A rotating camera turret hangs through a round hole in an aircraft's belly. Rain and dust must not blow straight in between the two.

What is fixed, with heights from the ground and radii from the vertical pan axis:
- Turret: round, radius 73, top edge at height 275. It turns endlessly and must never touch; keep 1.5 clear.
- Belly: 1.5 mm polycarbonate with a hole of radius 74.5. The skin's outside is at about 283 in front, 276 behind, and 316 at the hole's two sides.
- The turret is lifted in from below through the same hole.
- Air at 30 m/s, rain, and an occasional knock by hand. No other load.

60 a year are wanted.

A rubbing seal would load the pan motor, so the collar works as a labyrinth: a fixed skirt that hangs from the belly and overlaps the turning part. It reaches down to height 270, which covers the top 5 mm of the turret with a 1.5 mm gap. Water has to turn upward to get in.

The inside keeps the hole's 149 mm diameter, so the turret still passes. The wall is 2.5 mm, stiff enough for a knock.

Its upper rim is the difficult part. The belly curves both ways, and the skirt is about 6 mm tall behind, 13 in front and 46 at the sides. Sintered PA12 gives that rim directly; turning would need a second, sculpted cut. The rim is shaped to the belly near the bore and steps away from it outside, so it doesn't run out to a feather edge. The step takes the glue that bonds the collar on, and is faired before paint.

The part in build123d (millimetres):

```python
"""Turret collar. Its rim follows the belly and ends in a land, behind which the glue is faired.

z is the height from the ground; the pan axis stands at x = 0, y = -645, and y runs aft.
"""

import math
from bisect import bisect
from functools import cache
from itertools import accumulate
from build123d import *

SLIP = 0.1  # play a side where pieces slide together
SEAM_Z = 346
HULL = [(-870, 72, 284, 420, 2.2, 2.4), (-645, 79, 278, 432, 2.4, 2.7), (-535, 82, 275, 438, 2.6, 2.9), (-240, 91, 266, 448, 3.3, 3.1), (0, 94, 265, 452, 4, 3.1),
        (220, 93, 265, 452, 4, 3.1), (330, 89, 266, 448, 3.7, 3.2), (400, 82, 270, 440, 3.3, 3), (520, 76, 286, 426, 2.8, 2.6), (570, 63, 302, 412, 2.4, 2.3), (604, 42, 318, 396, 2.1, 2.1)]
NOSE_DOME = 130
FLOOR_Z = 321
TURRET_Y = -645
TURRET_Z = 214
BALL_R = 73
YOKE_GAP = 1.5
COLLAR_Z = 270
COLLAR_R = 77
BELLY_HOLE = 2 * (BALL_R + YOKE_GAP)
COLLAR_LAND = 1.2  # the outer part of the rim's width, which steps away from the belly
Z = Vector(0, 0, 1)
CUT, KEEP = Mode.SUBTRACT, Mode.INTERSECT


def about(middle, size):
    return middle - size / 2, middle + size / 2


def circle_of(pcd, count, start=45):
    turns = [math.radians(start + 360 * k / count) for k in range(count)]
    return [(pcd / 2 * math.cos(a), pcd / 2 * math.sin(a)) for a in turns]


def outline(corners, plane=Plane.XY):
    """A face through corners (u, v) or (u, v, radius)."""
    points, runs = [Vector(c[0], c[1]) for c in corners], []
    for k, (corner, p) in enumerate(zip(corners, points)):
        if len(corner) < 3:
            runs.append([p])
            continue
        a, b = (points[k - 1] - p).normalized(), (points[(k + 1) % len(points)] - p).normalized()
        half, r = math.radians(a.get_angle(b)) / 2, corner[2]
        runs.append([p + a * (r / math.tan(half)), p + (a + b).normalized() * (r / math.sin(half) - r), p + b * (r / math.tan(half))])
    edges = []
    for run, following in zip(runs, runs[1:] + runs[:1]):
        edges += [Edge.make_three_point_arc(*run)] if len(run) > 1 else []
        edges.append(Edge.make_line(run[-1], following[0]))
    return plane * Face(Wire(edges))


def turned(profile, lead=0.0):
    """A piece turned about z from (radius, z) corners; lead chamfers its outside corners."""
    with BuildPart() as part:
        revolve(outline(broken(profile, lead), Plane.XZ), Axis.Z)
    return part.part


def broken(profile, lead):
    """An anticlockwise profile with its square outside corners chamfered."""
    points, out = [Vector(*c) for c in profile], []
    for k, p in enumerate(points):
        a, b = p - points[k - 1], points[(k + 1) % len(points)] - p
        square = lead and a.normalized().cross(b.normalized()).Z > 0.99 and min(a.length, b.length) > 2.1 * lead
        out += [p - a.normalized() * lead, p + b.normalized() * lead] if square else [p]
    return [(p.X, p.Y) for p in out]


def ring_profile(bore, d, z):
    return [(bore / 2, z[0]), (d / 2, z[0]), (d / 2, z[1]), (bore / 2, z[1])]


def ring(bore, d, z, lead=0.0):
    return turned(ring_profile(bore, d, z), lead)


def oval(y, half, z0, z1, above, below, mid, draft):
    """A section of a streamlined body; above and below say how full it is (2 is an ellipse)."""
    edges = []
    for high, power in ((z1 - mid, above), (z0 - mid, below)):
        lean = math.tan(math.radians(draft)) * abs(high)
        turns = [k * math.pi / 400 for k in range(401)]
        rise = [math.sin(t) ** (2 / power) if 0 < k < 400 else 0 for k, t in enumerate(turns)]
        fine = [((half - lean * r) * math.copysign(abs(math.cos(t)) ** (2 / power), math.cos(t)), y, mid + high * r) for t, r in zip(turns, rise)]
        run = [0, *accumulate(math.dist(a, b) for a, b in zip(fine, fine[1:]))]
        spots = [(bisect(run, s := run[-1] * k / 14) - 1, s) for k in range(1, 14)]
        between = [Vector(fine[i]) + (Vector(fine[i + 1]) - fine[i]) * ((s - run[i]) / (run[i + 1] - run[i])) for i, s in spots]
        ways = [Vector(-lean, 0, way * high).normalized() * (run[-1] / 14) for way in (1, -1)]
        edges.append(Edge.make_spline([Vector(fine[0]), *between, Vector(fine[-1])], ways, parameters=list(range(15)), scale=False))
    return Wire(edges)


def even(rows, count):
    """Rows at even steps, on curves through the given ones that never overshoot them."""
    steps = [math.hypot(b[0] - a[0], max(abs(v - u) for u, v in zip(a[1:4], b[1:4]))) for a, b in zip(rows, rows[1:])]
    rates = [[(v - u) / h for u, v in zip(a, b)] for a, b, h in zip(rows, rows[1:], steps)]
    slopes = [rates[0], *([2 * p * q / (p + q) if p * q > 0 else 0 for p, q in zip(a, b)] for a, b in zip(rates, rates[1:])), rates[-1]]
    out = []
    for i in range(count):
        s, k = i * sum(steps) / (count - 1), 0
        while k < len(steps) - 1 and s > steps[k]:
            s, k = s - steps[k], k + 1
        t, h = s / steps[k], steps[k]
        out.append([(1 + 2 * t) * (1 - t) ** 2 * a + t * (1 - t) ** 2 * h * p + t * t * (3 - 2 * t) * b + t * t * (t - 1) * h * q
                    for a, b, p, q in zip(rows[k], rows[k + 1], slopes[k], slopes[k + 1])])
    return out


def streamlined(rows, mids, wall=0.0, dome=0.0, draft=0.0, count=20):
    """A smooth solid along y, widest at the heights mids, with a dome in front; wall gives the room inside it."""
    laid = []
    for k, ((y, half, z0, z1, *powers), mid) in enumerate(zip(rows, mids)):
        a, b = rows[max(k - 1, 0)], rows[min(k + 1, len(rows) - 1)]
        side, low, high = (wall * math.hypot(1, (b[i] - a[i]) / (b[0] - a[0])) for i in (1, 2, 3))
        powers = [-1 / math.log2((half * 2 ** (-1 / n) - wall / math.sqrt(2)) / (half - wall)) for n in powers]
        laid.append((y, half - side, z0 + low, z1 - high, *powers, mid))
    if dome:
        y, half, z0, z1, above, below, mid = laid[0]
        laid[:1] = [(y + dome - (dome - wall) * math.sqrt(1 - f * f), half * f, mid + (z0 - mid) * f, mid + (z1 - mid) * f, above, below, mid)
                    for f in (0.08, 0.2, 0.3, 0.4, 0.5, 0.6, 0.7, 0.8, 0.87, 0.93, 0.97, 0.99, 1)]
    return Solid.make_loft([oval(*row, draft) for row in even(laid, count)])


@cache
def hull(wall):
    return streamlined(HULL, [SEAM_Z] * len(HULL), wall, NOSE_DOME, draft=2, count=64)


def on_hull(start, way):
    """Where a line from inside meets the skin; z points out of it."""
    point, normal = max(hull(0).find_intersection_points(Axis(start, way)), key=lambda hit: hit[0].dot(Vector(way)))
    return Plane(point, z_dir=normal if normal.dot(Vector(way)) > 0 else -normal).location


rim = [on_hull((x, TURRET_Y + y, SEAM_Z), -Z).position for x, y in circle_of(2 * (COLLAR_R - COLLAR_LAND), 24, -90)[:13]]
side, (front, back) = [(p.Y, p.Z) for p in rim], about(TURRET_Y, 2 * COLLAR_R + 2)
with BuildPart() as part:
    add(ring(BELLY_HOLE, 2 * COLLAR_R, (COLLAR_Z, FLOOR_Z - 5)).moved(Pos(0, TURRET_Y, 0)))
    with BuildSketch(Plane.YZ):
        with BuildLine():
            Spline(*side)
            Polyline(side[-1], (back, side[-1][1]), (back, TURRET_Z), (front, TURRET_Z), (front, side[0][1]), side[0])
        make_face()
    extrude(amount=COLLAR_R + 1, both=True, mode=KEEP)
    add(hull(-SLIP), mode=CUT)

result = part.part
```
